- The driving half of a small universal joint, used at the steered wheels and in the drive shafts of a rover.
- Datum: the joint's centre; distances run back toward the part's own shaft.
- Shaft: 5 mm, ends at 10.5 mm, with a flat 0.5 mm deep on at least its last 6 mm. In some places a bearing's inner ring, 6.9 mm across, lies at 18 mm.
- A barrel of 4.96 x 8.4 mm turns in the part, across its axis. A 2 mm pin through the barrel runs on into a cup on the other shaft.
- Cup: bore 10.2 mm, outside 14; its lip reaches back 2.5 mm past the centre, and its floor lies 5.5 mm from the centre on the other side.
- The joint bends by up to 35 degrees each way.
- Torque: 2 N m at the wheels, both ways. Outdoor dust.
- Must come off its shaft.
- 480 a year.

The cup asks for a ball: 10 mm across, bored 5 mm for the barrel. A slot 2.5 mm wide lets the pin swing. It goes 3.8 mm past the centre, because at 35° the pin's edge reaches 3.6 at the ball's surface.

Behind the ball the neck narrows to 5 mm. At 35° it passes the cup's chamfered lip by 0.4 mm, so it can't be much thicker. Torsion there is 16 x 2,000/(π x 5³) = 81 MPa, and 1 mm fillets ease both ends. At 35° the joint also bends the neck, with up to 2,000 x tan 35° = 1,400 N mm: 32 x 1,400/(π x 5³) = 114 MPa. Together that is √(114² + 3 x 81²), or about 180 MPa, where the hardened steel's core yields near 600.

The barrel presses on two cheeks about 3 mm long and 5.4 apart. At 35° its couple grows to 2,000/cos 35° = 2,440 N mm: 450 N each, or 30 MPa, while it rocks. That wears soft steel, so the part is 16MnCr5 with a case-hardened ball and a ground bore.

A 12 mm body takes the shaft in a hole 8.5 mm deep, with an M3 thread over the flat. It ends in a pad of 6.8 mm, which touches only the bearing's inner ring.

The model, in CadQuery:

```python
"""Joint yoke. The joint's centre is the origin, and the part's own shaft lies toward -z."""

import cadquery as cq

BALL_D = 10
NECK_D = 5
YOKE_D = 12
YOKE_NECK = 7.5
YOKE_L = 18
YOKE_SCREW = 13.5
SHAFT_D = 5
YOKE_TOP, YOKE_SLOT, YOKE_SLOT_FLOOR = 4.2, 2.5, -3.8
BARREL_D = 5

# Half section of the neck and the socket, with its chamfers
turned = (
    cq.Workplane("XZ")
    .polyline([
        (0, 0),
        (NECK_D / 2, 0),
        (NECK_D / 2, -YOKE_NECK),
        (YOKE_D / 2 - 0.5, -YOKE_NECK),
        (YOKE_D / 2, -YOKE_NECK - 0.5),
        (YOKE_D / 2, 0.5 - YOKE_L + 0.3),
        (YOKE_D / 2 - 0.3, 0.5 - YOKE_L),
        (6.8 / 2, 0.5 - YOKE_L),
        (6.8 / 2, -YOKE_L),
        (SHAFT_D / 2 + 0.3, -YOKE_L),
        (SHAFT_D / 2, -YOKE_L + 0.3),
        (SHAFT_D / 2, 8.5 - YOKE_L),
        (0, 8.5 - YOKE_L),
    ])
    .close()
    .revolve(360, (0, 0, 0), (0, 1, 0))
)

yoke = cq.Workplane("XY").sphere(BALL_D / 2).union(turned)

# Both ends of the neck, then the floor of the shaft's bore
yoke = (
    yoke.edges("%CIRCLE")
    .filter(lambda e: abs(e.radius() - NECK_D / 2) < 1e-3 and -YOKE_NECK - 0.1 < e.Center().z < 0)
    .fillet(1)
)
yoke = (
    yoke.edges("%CIRCLE")
    .filter(lambda e: abs(e.Center().z + YOKE_L - 8.5) < 1e-3)
    .fillet(0.5)
)

# Flat top, and the barrel's cross hole
top = cq.Workplane("XY", origin=(0, 0, YOKE_TOP)).circle(BALL_D / 2).extrude(1)
barrel = cq.Workplane("XZ").circle(BARREL_D / 2).extrude(BALL_D / 2, both=True)

# Slot with a round floor, open at the top
slot = (
    cq.Workplane("YZ")
    .slot2D(-2 * YOKE_SLOT_FLOOR, YOKE_SLOT, 90)
    .extrude(BALL_D, both=True)
    .union(
        cq.Workplane("YZ")
        .center(0, BALL_D / 2)
        .rect(YOKE_SLOT, BALL_D)
        .extrude(BALL_D, both=True)
    )
)

# Screw hole, in the +x wall only
screw = cq.Workplane("YZ", origin=(0, 0, -YOKE_SCREW)).circle(3 / 2).extrude(YOKE_D)

result = yoke.cut(top).cut(barrel).cut(slot).cut(screw)
```
